A round plastic tank with a flanged lid stands in a robot and must not slide or lift. Three identical holders do this, at the front and at 135° to each side. Two come off whenever the tank is serviced.

Heights count from the top of a 16 mm boss that carries each holder's M4 screw, 145 mm from the tank's axis.
- Tank: radius 127, but it may come out 1.5 small.
- Lid flange: radius 120, upper face at 366. A wall of 100 radius stands on it.
- At two places a foam pad, 14 x 24 and 6 thick, lies on the flange and should be pressed to 4. The front place has none.

The full unit weighs 20 kg, with its centre about 200 up. It stands on two rails that reach 65 to each side of the axis. Braking on a ramp pushes it sideways with 50 N. Peroxide may drip on the parts. 600 a year.

One strip bent at both ends gives a foot, an upright against the tank and a hook over the lid. It is 25 x 3 mm stainless steel, laser-cut, and needs no coating against peroxide.

The upright's inner face lies at radius 127. The foot reaches 28 outward and so covers the boss. Its slot, 8.5 x 4.5 and pointing at the tank, lets the strap follow a tank that has shrunk.

The hook's underside is at 370, which is 4 above the flange and sets the pad's squeeze. It reaches in to radius 105: 15 over the flange and 5 short of the wall.

A 6 mm pad alone does not hold down every tank. One that is 1.5 small on its radius of 127 is also about 4 short on its height of 350. The gap under the hook is then 8, and a 6 mm pad would lie 2 loose. So the pad's designer is asked for the same pad in 8 and 10 thick as well. The gap is measured with the strap screwed down, and the pad nearest to 2 over it is fitted, which is then pressed by 1 to 3. A replacement tank is measured again.

The tank does not tip: 50 N x 200 mm is 10 N m, against 196 N x 65 mm = 12.7 N m from its weight. So it presses on the strap low down, near the foot, where the lever is short.

The part in build123d (millimetres):

```python
"""Tank strap."""

from functools import cache
from build123d import *

WALL = 3
TANK_PLATE_TOP = 375
TRAY_T = 2
RUNNER = (20, 12, 280)
TANK_R = 127
TANK_H = 350
TRAY_Z = TANK_PLATE_TOP + 0.1  # a formed floor comes out so much over its size
TRAY_FLOOR = TRAY_Z + TRAY_T
TANK_Z = TRAY_FLOOR + RUNNER[1]
TANK_TOP = TANK_Z + TANK_H
GASKET_T = 3
GASKET_SQUEEZE = 1
STRAP_W = 25
STRAP_T = 3
STRAP_HOOK = 22
STRAP_FOOT = 28
STRAP_SCREW_R = 145
STRAP_SLOT = 8.5
STRAP_PAD, STRAP_PAD_SQUEEZE = (14, 24, 6), 2  # the slot takes up the tank's shrinkage in radius, and pads 8 or 10 thick that in height; the front strap is a stop, and has no pad
TRAY_BOSS_H = 10
CHAMBER_T = 12
TANK_STOP = GASKET_T - GASKET_SQUEEZE
CHAMBER_Z = TANK_TOP + TANK_STOP
CHAMBER_FLOOR = CHAMBER_Z + CHAMBER_T
CLEAR = {3: 3.4, 4: 4.5, 5: 5.5, 6: 6.6}


def pierce(place, outline, depth=3 * WALL):
    """A cutter that passes through a wall at that place."""
    return extrude(place * outline, amount=depth, both=True, mode=Mode.PRIVATE)


def oblong(w, h, r=None):
    with BuildSketch(mode=Mode.PRIVATE) as outline:
        if r:
            RectangleRounded(w, h, r)
        else:
            SlotOverall(w, h)
    return outline.sketch


def strip(line, thickness, width):
    """Sheet bent square along a centre line (x, z), with an inside radius of one thickness and its width along y."""
    with BuildPart(mode=Mode.PRIVATE) as bent:
        with BuildSketch(Plane.XZ):
            with BuildLine():
                FilletPolyline(*line, radius=1.5 * thickness)
            trace(line_width=thickness)
        extrude(amount=width / 2, both=True)
    return bent.part


STRAP_Z = TRAY_FLOOR + TRAY_BOSS_H
STRAP_H = CHAMBER_FLOOR + STRAP_PAD[2] - STRAP_PAD_SQUEEZE - STRAP_Z
STRAP_LINE = [(TANK_R + x, z + STRAP_T / 2) for x, z in ((STRAP_FOOT, 0), (STRAP_T / 2, 0), (STRAP_T / 2, STRAP_H), (-STRAP_HOOK, STRAP_H))]


@cache
def make_tank_strap():
    with BuildPart() as strap:
        add(strip(STRAP_LINE, STRAP_T, STRAP_W))
        add(pierce(Pos(STRAP_SCREW_R, 0), oblong(STRAP_SLOT, CLEAR[4])), mode=Mode.SUBTRACT)
    return strap.part


result = make_tank_strap()
```
